Muscle electrodes have to stay pressed against a forearm that swells and moves inside a rigid prosthetic socket. Each needs a yielding mount between it and the socket's wall.

The electrode is a block 27 x 18 mm with 3 mm corners, 9.5 mm high. Measured outwards from its skin face, the socket has a ledge at 2.5 mm; from there a pocket of 30.5 x 21.5 mm with 4.75 mm corners runs out to 6.5 mm. The opening inside the ledge is 28 x 19 mm. The plug of the electrode's lead sticks out 2.5 mm beyond one short end of the block, over the mount, and its underside is 6.7 mm from the skin face.

The mount must hold the electrode without glue, let it tilt a little, and come out by hand for cleaning. It sits close to sweating skin. Three to a socket, 15 a year.

Silicone stands up to sweat and is soft enough to let the electrode tilt. For 15 pieces a year a mould isn't worth making, so the mount is a flat frame, laser-cut from sheet. It is 3 mm thick, a millimetre less than the pocket is deep.

Friction holds everything. The frame's opening is 26.5 x 17.5 mm, half a millimetre smaller than the electrode each way, so it stretches over it. Outside it measures 31 x 22 mm, half a millimetre more than the pocket. The 2.25 mm wall is thus squeezed into a gap of 1.75 mm, about a fifth, which grips but can still be pushed out by hand.

Silicone keeps its volume, though. Squeezed like this, a frame as thick as the pocket is deep would grow to 4 x 2.25 / 1.75 = 5.1 mm and bulge about 1.1 mm out of the pocket, where the lead's plug leaves only 0.2 mm. The 3 mm frame grows to about 3.9 mm, and stays in the pocket.

Inner and outer corners follow those of the electrode and the pocket, so the squeeze stays even all round.

CAD program (OpenSCAD, mm):

```openscad
// Electrode mount. z = 0 lies on the socket's ledge, 2.5 mm out from the electrode's skin face; z points outwards.

$fn = 96;

eps = 0.01;

electrode = [27, 18, 9.5];
mount_wall = 2;
mount_t = 3;  // grows to 3.9 when squeezed, in a pocket 4 deep
mount_squeeze = 0.5;
mount_inside = [electrode[0] - mount_squeeze, electrode[1] - mount_squeeze, 3 - mount_squeeze / 2];  // length, width, corner; grips the electrode
mount_outside = [electrode[0] + 2 * mount_wall, electrode[1] + 2 * mount_wall, 3 + mount_wall];

// size: length, width, corner
module rounded_rectangle(size) {
    offset(r = size[2])
        square([size[0] - 2 * size[2], size[1] - 2 * size[2]], center = true);
}

difference() {
    linear_extrude(mount_t)
        rounded_rectangle(mount_outside);
    translate([0, 0, -eps])
        linear_extrude(mount_t + 2 * eps)
            rounded_rectangle(mount_inside);
}
```
